- Left half of the upper housing of a trolley's spine hinge. The right half meets it on the middle plane.
- Datum: hinge pivot; "up" is along the upper spine, "back" is behind it.
- Spine tube: 28.6 mm, axis 35 mm back, starting 62 mm up. Two 5 mm sleeve nuts cross it at 80 and 138 mm up, with seats 17 mm from the middle plane.
- Pivot: a 6 mm barrel ending 20.1 mm from the middle plane under a 9 mm washer.
- Lower housing: a round tongue of 19 mm radius, 9.75 mm to each side of the middle. It stops on a plane through the pivot that runs back and up at 60 degrees to the tube.
- Latch: a lever 10 mm wide hooks a 5 x 24 mm pin, 48 mm up and 54.5 mm back, and pulls it along a line 60 mm from the pivot.
- Folds 160 degrees. Opening moment about 30 N m, bumps included.
- Outdoors. 5,000 a year.

Half a housing with a tube seat, a pivot and a latch pin in fixed relation is a job for moulding, and glass-filled nylon carries the loads. Splitting it on the middle plane lets every seat draw one way.

The latch pulls its pin along a line 60 mm from the pivot, so 30 N m makes 0.5 kN. Each half holds the pin over 6.7 mm of its length: 250 / (5 x 6.7) = 7 MPa.

A cheek starts 10 mm from the middle, 0.25 mm clear of the tongue. The recess for the washer ends at 19.9 mm, so the barrel stands 0.2 mm proud and tightening it does not pinch the hinge.

The wall is 2.6 mm, with 2 mm ribs reaching in to the 28.8 mm tube seat. A slot 5.3 mm to this side of the middle clears the latch lever. The sloping end face is the stop.

The part in CadQuery (millimetres):

```python
"""Hinge shell left. The origin is the hinge pivot, on the middle plane z = 0; +X is up along the upper spine, -Y is back, and this half lies on the -Z side."""

import math
import cadquery as cq

DRAFT = 1
FINE_DRAFT = 0.6
HINGE_OFFSET = 35
MID_TUBE = (62, 290)
SLEEVE_HOLE = 5.2
SHELL_WALL, BOLT_SEAT, BORE_D = 2.6, 17, 28.8
HINGE_ROWS = [(-62, -55, -15, 19.5), (-45, -60, -13, 20), (-20, -65, -9, 20), (10, -67, -7, 20), (45, -67, -7, 20),
              (80, -63, -10, 20), (120, -57, -14, 19.5), (161, -53, -17, 18.5)]
HINGE_ENDS, HINGE_SPLIT, HINGE_R = (-58, 157), -60, 19
HINGE_TOP_BOLTS = (80, 138)
CHEEK_GAP = 10
HINGE_W = 20.6
BARREL_D = 6
BARREL_SEAT = 19.9
HINGE_LATCH = (9, -59)
CATCH_PIN = (39, 4.5)
LATCH_W = 10
LATCH_SLOT = LATCH_W / 2 + 0.3
LATCH_PIN_D = 5
LATCH_TOP = 8.7


def polar(r, angle):
    return r * math.cos(math.radians(angle)), r * math.sin(math.radians(angle))


def turned(points, x=0, y=0):
    """Revolves (radius, z) points about the line along Z through x, y."""
    return cq.Workplane("XZ", origin=(x, y, 0)).polyline(points).close().revolve(360, (0, 0, 0), (0, 1, 0))


def post(x, y, z0, z1, d, draft):
    """A boss or hole along Z, d across at z0; draft widens it toward z1."""
    length = abs(z1 - z0)
    root = d / 2 + length * math.tan(math.radians(draft))
    way = cq.Vector(0, 0, math.copysign(1, z1 - z0))
    return cq.Workplane(obj=cq.Solid.makeCone(d / 2, root, length, cq.Vector(x, y, z0), way))


def boss(x, y, z0, z1, d, hole):
    """A cored boss: d and hole at its free end z0, drafted toward its root z1."""
    lean = abs(z1 - z0) * math.tan(math.radians(FINE_DRAFT))
    return turned([(hole / 2, z0), (d / 2, z0), (d / 2 + lean, z1), (hole / 2 - lean, z1)], x, y)


def eased(rows, count):
    """Rows at even steps, on curves through the given ones that never overshoot."""
    rates = [[(v - u) / (b[0] - a[0]) for u, v in zip(a, b)] for a, b in zip(rows, rows[1:])]
    slopes = [rates[0], *([2 * p * q / (p + q) if p * q > 0 else 0 for p, q in zip(a, b)] for a, b in zip(rates, rates[1:])), rates[-1]]
    out = []
    for i in range(count):
        x = rows[0][0] + (rows[-1][0] - rows[0][0]) * i / (count - 1)
        k = max(j for j in range(len(rows) - 1) if rows[j][0] <= x)
        h = rows[k + 1][0] - rows[k][0]
        t = (x - rows[k][0]) / h
        out.append([(1 + 2 * t) * (1 - t) ** 2 * a + t * (1 - t) ** 2 * h * p + t * t * (3 - 2 * t) * b + t * t * (t - 1) * h * q
                    for a, b, p, q in zip(rows[k], rows[k + 1], slopes[k], slopes[k + 1])])
    return out


def arch(x, y0, y1, height, full):
    """One section of a half shell, its curve joined into one edge; it starts 1 below the parting and leans in from there. full: 0.55 is round, 0.8 nearly square."""
    y, half = (y0 + y1) / 2, (y1 - y0) / 2
    at = lambda u, v: (y + u * half, v * (height + 1) - 1)
    wire = (
        cq.Workplane("YZ", origin=(x, 0, 0))
        .bezier([at(1, 0), at(0.98, full), at(full, 1), at(0, 1)])
        .bezier([at(0, 1), at(-full, 1), at(-0.98, full), at(-1, 0)])
        .close()
        .val()
    )
    return cq.Workplane(obj=cq.Face.makeFromWires(wire)).clean().wires().val()


def half_body(rows, wall=0, full=0.66, count=14):
    """Lofts a half shell's outside through rows (x, y0, y1, height), or with wall its inside."""
    rows = eased(rows, count)
    near = [(rows[max(k - 1, 0)], rows[min(k + 1, count - 1)]) for k in range(count)]
    walls = [[wall * math.hypot(1, (b[i] - a[i]) / (b[0] - a[0])) for i in (1, 2, 3)] for a, b in near]
    sections = [arch(r[0], r[1] + w[0], r[2] - w[1], r[3] - w[2], full) for r, w in zip(rows, walls)]
    return cq.Workplane(obj=cq.Solid.makeLoft(sections))


def inset(points, by):
    """The polygon with each side moved inward."""
    way = math.copysign(1, sum(a[0] * b[1] - a[1] * b[0] for a, b in zip(points, [*points[1:], points[0]])))
    out = []
    for a, p, b in zip([points[-1], *points], points, [*points[1:], points[0]]):
        u = cq.Vector(p[0] - a[0], p[1] - a[1], 0).normalized()
        v = cq.Vector(b[0] - p[0], b[1] - p[1], 0).normalized()
        shift = cq.Vector(-u.y - v.y, u.x + v.x, 0) * (way * by / (1 + u.dot(v)))
        out.append((p[0] + shift.x, p[1] + shift.y))
    return out


def tapered(points, height, draft=DRAFT):
    """A prism over the polygon at z = 0 that narrows toward its top."""
    top = inset(points, height * math.tan(math.radians(draft)))
    return (
        cq.Workplane("XY")
        .polyline(points).close()
        .workplane(offset=height)
        .polyline(top).close()
        .loft(ruled=True)
    )


def split_line(angle):
    return [polar(-30, angle), polar(100, angle)]


keep = [*split_line(HINGE_SPLIT), (HINGE_ENDS[1], -90), (HINGE_ENDS[1], 26)]
foot = [(6, 8), (46, -16), (46, -33), (21, -33), (3, -2)]
pin = (HINGE_LATCH[0] + CATCH_PIN[0], HINGE_LATCH[1] + CATCH_PIN[1])
wall = 3

# The hollow, without the ribs and bosses that stand in it
room = (
    half_body(HINGE_ROWS, SHELL_WALL)
    .intersect(tapered(inset(keep, wall), 25, FINE_DRAFT))
    .union(tapered(inset(foot, wall), HINGE_W - wall))
    .cut(post(0, 0, 0, 25, 2 * (HINGE_R + 2.2), FINE_DRAFT))
)
knuckle_room = (
    turned([(6.4, CHEEK_GAP - 1), (HINGE_R - 2, CHEEK_GAP - 1), (HINGE_R - 2.2, HINGE_W - wall), (6.6, HINGE_W - wall)])
    .faces(">Z").edges(cq.selectors.RadiusNthSelector(-1)).fillet(1)
)
ribs = (
    cq.Workplane("XY")
    .pushPoints([(x, -HINGE_OFFSET) for x in (*HINGE_TOP_BOLTS, 110)])
    .rect(2, 100)
    .extrude(25, taper=-FINE_DRAFT)
)
room = room.union(knuckle_room).cut(ribs)
for x in HINGE_TOP_BOLTS:
    room = room.cut(post(x, -HINGE_OFFSET, 0, 25, 13.5, DRAFT))
room = room.cut(boss(*pin, LATCH_SLOT, 25, 11.5, 4.4))

# The outside, with its knuckle
knuckle = (
    turned([(0, CHEEK_GAP), (HINGE_R, CHEEK_GAP), (HINGE_R - 0.2, HINGE_W), (0, HINGE_W)])
    .faces(">Z").edges().fillet(3)
)
shell = (
    half_body(HINGE_ROWS)
    .intersect(tapered(keep, 25, FINE_DRAFT))
    .union(tapered(foot, HINGE_W - 0.2))
    .union(knuckle)
    .cut(post(0, 0, CHEEK_GAP, -1, 2 * HINGE_R + 0.8, DRAFT))
    .cut(room)
)

# Tube bore, latch slot, and the holes for pins and bolts
bore = (
    cq.Workplane("YZ", origin=(MID_TUBE[0] - 0.5, -HINGE_OFFSET, 0))
    .circle(BORE_D / 2)
    .extrude(170 - (MID_TUBE[0] - 0.5))
)
latch_slot = (
    cq.Workplane("XY", origin=(HINGE_LATCH[0] + 16, HINGE_LATCH[1] + LATCH_TOP - 19.7, 0))
    .rect(74, 39.4)
    .extrude(LATCH_SLOT, taper=2)
)
shell = (
    shell.cut(bore)
    .cut(latch_slot)
    .cut(post(*pin, 12.2, 0, LATCH_PIN_D, FINE_DRAFT))
    .cut(post(0, 0, CHEEK_GAP, 25, BARREL_D + 0.1, FINE_DRAFT))
)
for x in HINGE_TOP_BOLTS:
    sleeve = cq.Workplane("XY", origin=(x, -HINGE_OFFSET, 10)).circle(SLEEVE_HOLE / 2).extrude(16)
    shell = shell.cut(post(x, -HINGE_OFFSET, BOLT_SEAT, 26, 9.6, 3)).cut(sleeve)

# Bead around the tube's end, and the barrel's seat
bead_profile = (
    cq.Sketch()
    .polygon([(HINGE_ENDS[1] - 9, -17.8), (HINGE_ENDS[1] - 0.6, -17.8), (HINGE_ENDS[1] - 1.5, -15),
              (HINGE_ENDS[1] - 8, -15), (HINGE_ENDS[1] - 9, -17.8)])
    .vertices(">Y")
    .fillet(1)
)
bead = (
    cq.Workplane("XY")
    .placeSketch(bead_profile)
    .revolve(180, (0, -HINGE_OFFSET, 0), (1, -HINGE_OFFSET, 0))
)
shell = shell.union(bead).cut(post(0, 0, BARREL_SEAT, HINGE_W + 1, 10.6, 3))

result = shell.mirror("XY")
```
